A pedal arm of an elliptical trainer turns on this pin, which is welded into a 20 mm hole through a 25 mm thick crank arm. Measured from the crank arm's outer face, two 6205 bearings (25 mm bore) and the spacer between them occupy 40 to 105 mm; they are slid on by hand and clamped by a washer and an M10 x 20 screw. The arm loads the pin with up to 850 N at the middle of the bearings, in a direction that turns with every stride, and 40,000 pins are needed a year.

Three diameters do the work. A 20 mm spigot fills the crank arm's hole. A 30 mm collar seats on the arm's face and holds the first bearing 40 mm out, touching only its inner ring. The journal is 24.99 mm, a sliding fit for assembly by hand. That is its size after plating: 8 µm of zinc adds 0.016 mm to the diameter, so it is turned to 24.974 mm.

The journal ends at 104.5 mm, half a millimetre inside the last bearing, so the washer clamps the bearings and not the pin. The M10 thread is 22 mm deep.

The worst section is the spigot at the arm's face. There, 850 N x 72.5 mm = 62 Nm gives 78 MPa. The load goes round with the crank, and the sharp corner there about doubles its effect, to some 156 MPa. Turned S355 bears roughly 175 MPa of such bending, which leaves little in hand. The weld therefore goes round the spigot's other end, away from this corner; S355 welds well to the arm.

The pin is turned from bar and tapped in the same run. It is zinc plated after welding, together with its arm.

The part in CadQuery (millimetres):

```python
"""Crank pin."""

from math import radians, tan
import cadquery as cq

PITCH = {3: 0.5, 4: 0.7, 6: 1, 8: 1.25, 10: 1.5}
CRANK_BAR = dict(type="rect", w=50, h=25)
BIG_BEARING = (25, 52, 15)
HUB_HALF = 32.5
PIN_JOURNAL = 24.99
DRAW = 0.5

HUB_SEAT = HUB_HALF - BIG_BEARING[2]
CRANK_IN = HUB_HALF + 2 * HUB_SEAT
CRANK_OUT = CRANK_IN + CRANK_BAR["h"]
PIN_D = 30
PIN_SPIGOT = 20
ARM_Z = 165


def end_hole(end, d=10, depth=29, tap=22):
    """A hole down from end: to the drill's point, and its thread at full diameter."""
    core = d - PITCH[d]
    tip = core / 2 / tan(radians(59))
    return (
        cq.Workplane("XZ")
        .polyline([
            (0, end),
            (d / 2, end),
            (d / 2, end - tap),
            (core / 2, end - tap),
            (core / 2, end - depth + tip),
            (0, end - depth),
        ])
        .close()
        .revolve(360, (0, 0), (0, 1))
    )


def stepped(steps, chamfer=0.5):
    """The profile of a shaft from steps (d, from, to), chamfered at both ends."""
    side = [(d / 2, z) for d, *ends in steps for z in ends]
    (r0, z0), (r1, z1) = side[0], side[-1]
    return [(0, z0), (r0 - chamfer, z0), (r0, z0 + chamfer), *side[1:-1], (r1, z1 - chamfer), (r1 - chamfer, z1), (0, z1)]


PIN_END = ARM_Z + HUB_HALF - CRANK_OUT
PIN_STEPS = [(PIN_SPIGOT, CRANK_IN - CRANK_OUT, 0), (PIN_D, 0, PIN_END - 2 * HUB_HALF), (PIN_JOURNAL, PIN_END - 2 * HUB_HALF, PIN_END - DRAW)]
profile = stepped(PIN_STEPS)

result = (
    cq.Workplane("XZ")
    .polyline(profile)
    .close()
    .revolve(360, (0, 0), (0, 1))
    .cut(end_hole(PIN_END - DRAW))
)
```
